Six Peltier modules heat and cool the sample block of a DNA-copying instrument. Design the heat sink under them. Datum: centre of its top face; x to the rear, in mm.

- Modules: 40 x 40 each, covering 86 (x) x 122. Four M5 screws at (0, ±18) and (0, ±45) clamp them with 975 N each, using 10 mm disc springs below.
- Heat: up to 790 W for 20 s while the block cools (430 W from the block, 360 W electrical).
- Air: drawn from front to rear by a 120 mm fan.
- Below: a lift plate, 44 under the top face. In its middle a nut 10.2 across rises 4, and an 8 mm screw rises 33. Four M4 screws come up through it at (±45, ±74).
- Above: a 128 x 160 cover seats on the top face over a rubber frame, 93 x 129 inside, 3 x 3 in section, pressed to 2.25. Eight M4 screws hold the cover down, at (0, ±74), (±55.5, 0) and (±55.5, ±61.75). The modules' leads must get out.
- Two 4 mm pins stand at (-22, ±74.5).
- A thermistor, 2 (x) x 8 x 1.2, lies flush in the top face at (0, -55).
- An 85 °C thermal cut-out sits against the sink's right side (-y), at x = 20 and 28 under the top face, on two M3 screws 24 apart along x.
- 1,200 a year.

Air passes straight from front to rear, so the fins can run that way and the sink can be extruded in 6063, sawn to 128 mm and machined.

There are 22 fins, 1.5 mm thick, with 3.75 mm gaps. Standing 35.5 mm below an 8 mm base, they give 22 x 2 x 35.5 x 128 = 0.2 m². The metal also soaks up bursts: about 0.95 kg stores 850 J/K, so 790 W for 20 s warms it by 19 K even without air.

The middle gap is 11 mm wide, for the nut and lead screw. Side walls 4 mm thick carry the base, and their outward feet take screws from the lift plate. Round the four clamping screws the fins are cut away to 12 mm for the disc springs.

A groove 2.25 mm deep sets the rubber's squeeze. At 4.8 mm wide it is 83% filled, so the rubber has room to spread. A notch and a 7 mm hole lead the wires out under it.

The part in build123d (millimetres):

```python
"""Heat sink."""

from math import radians, tan
from build123d import *

WELL_X = 85
BED_Z = 60
BED_T = 8
BUSH_FLANGE = 3
CARRIAGE_T = 6
SINK_L, SINK_W, SINK_H, SINK_BASE, SINK_FOOT, SINK_SIDE, FINS, FIN_Y, FIN_T, FIN_PITCH = 128, 160, 44, 8, 4, 68, 11, 6.25, 1.5, 5.25
PAD_T = 0.2
PELTIER_T = 3.8
SQUEEZED = 2.25
GLAND_W = 4.8
NOTCH_X, NOTCH_W, NOTCH_L, NOTCH_H, LEADS_D = 24, 10, 17, 5.5, 7
BOLT_YS = (-45, -18, 18, 45)
DISC_ROOM = 12
DRY_W = 93
DRY_L = 129
RETAINER_T = 4.5
PROBE_GROOVE = 3
PROBE_T = 1.2
LOCATOR_X = -22
LOCATOR_Y = 74.5
LOCATOR_D = 4
PLATEN_Z = 172
PLATEN_T = 6
CARRIAGE_Z = BED_Z + BED_T + BUSH_FLANGE
SINK_TOP, STACK = CARRIAGE_Z + CARRIAGE_T + SINK_H, PELTIER_T + 2 * PAD_T
BACK = (1, 0, 0)
LEFT = (0, 1, 0)
RIGHT = (0, -1, 0)
UP = (0, 0, 1)
DOWN = (0, 0, -1)
STAND, CUT, BOTH = (Align.CENTER, Align.CENTER, Align.MIN), Mode.SUBTRACT, (-1, 1)


def facing(way, *points):
    return [Plane(p, x_dir=LEFT if way[0] else BACK, z_dir=way).location for p in points]


def grid(place, dx, dy, nx=2, ny=2):
    return [place * Pos(dx * (i - (nx - 1) / 2), dy * (j - (ny - 1) / 2)) for i in range(nx) for j in range(ny)]


FLIP = Rot(180, 0, 0)
AT_SINK = Pos(WELL_X, 0, SINK_TOP)
AT_PLATEN = Pos(WELL_X, 0, PLATEN_Z)
AT_NOTCH, (AT_SINK_CUTOUT,) = Pos(NOTCH_X, 2 + (NOTCH_L - SINK_W) / 2), facing(RIGHT, (20, -SINK_SIDE, -28))
AT_LEADS = AT_NOTCH * Pos(0, -4)
LOCATORS = grid(Pos(LOCATOR_X, 0), 0, 2 * LOCATOR_Y, 1)
THERMISTORS = [AT_SINK * Pos(8, 0, STACK + PROBE_GROOVE / 2 - PROBE_T) * Rot(0, 0, 90), AT_SINK * Pos(0, -55, -PROBE_T), AT_PLATEN * Pos(44.5, 0, PLATEN_T)]
SINK_SCREWS, BLOCK_SCREWS = grid(Pos(0, 0, -SINK_H - CARRIAGE_T) * FLIP, 90, 148), [Pos(0, y, -SINK_BASE) * FLIP for y in BOLT_YS]
CLAMP_SCREWS = grid(Pos(0, 0, RETAINER_T), 111, 61.75, 2, 3) + grid(Pos(0, 0, RETAINER_T), 0, 148, 1)
CUTOUT_SCREWS = grid(Pos(0, 0, 0.6), 24, 0, 2, 1)


def pad(w, l, z0, z1, r=0, draft=0, at=(Pos(),), mode=Mode.ADD):
    """A rectangle at z0, extruded to z1; draft narrows it on the way."""
    with BuildPart() as one:
        with BuildSketch(Plane((0, 0, z0), BACK, UP if z1 > z0 else DOWN)):
            RectangleRounded(w, l, r) if r else Rectangle(w, l)
        extrude(amount=abs(z1 - z0), taper=draft)
    add([p * one.part for p in at], mode=mode)


def peg(d, z0, z1, draft=0, at=(Pos(),), mode=Mode.ADD):
    """A circle at z0, extruded to z1; draft narrows it on the way."""
    h = abs(z1 - z0)
    with Locations(*[p * Pos(0, 0, z0) * (Pos() if z1 > z0 else FLIP) for p in at]):
        Cone(d / 2, d / 2 - h * tan(radians(draft)), h, align=STAND, mode=mode) if draft else Cylinder(d / 2, h, align=STAND, mode=mode)


def holes(d, places, depth=7):
    peg(d, 0, -depth, at=places, mode=CUT)


def sink_section():
    with BuildSketch() as section:
        with Locations((0, -SINK_BASE / 2)):
            Rectangle(SINK_W, SINK_BASE)
        for s in BOTH:
            with Locations(*[(s * (FIN_Y + k * FIN_PITCH), -SINK_H / 2) for k in range(FINS)]):
                SlotOverall(SINK_H - 1, FIN_T, rotation=90)
            with Locations((s * (SINK_SIDE - SINK_FOOT / 2), -SINK_H / 2)):
                Rectangle(SINK_FOOT, SINK_H)
            with Locations((s * (SINK_W / 2 + SINK_SIDE) / 2, SINK_FOOT / 2 - SINK_H)):
                Rectangle(SINK_W / 2 - SINK_SIDE, SINK_FOOT)
    return section.sketch


with BuildPart() as sink:
    extrude(Plane.YZ * sink_section(), SINK_L / 2, both=True)
    with BuildPart(mode=CUT):  # the gasket's groove
        pad(DRY_W - 1 + 2 * GLAND_W, DRY_L - 1 + 2 * GLAND_W, 0, -SQUEEZED, 2 + GLAND_W)
        pad(DRY_W - 1, DRY_L - 1, 0, -SQUEEZED, 2, mode=CUT)
    pad(NOTCH_W, NOTCH_L, 0, -NOTCH_H, 2.5, at=[AT_NOTCH], mode=CUT)  # the leads are potted here, under the gasket
    holes(LEADS_D, [AT_LEADS], SINK_BASE)
    pad(3.2, 12, 0, 2, 1.55, at=[AT_SINK.inverse() * THERMISTORS[1]], mode=CUT)
    holes(5.3, BLOCK_SCREWS, SINK_BASE)
    peg(DISC_ROOM, 0, SINK_H, at=BLOCK_SCREWS, mode=CUT)
    holes(LOCATOR_D - 0.02, LOCATORS, SINK_BASE)
    holes(4, CLAMP_SCREWS + SINK_SCREWS, SINK_BASE + RETAINER_T)
    holes(3, [AT_SINK_CUTOUT * p for p in CUTOUT_SCREWS])

result = sink.part
```
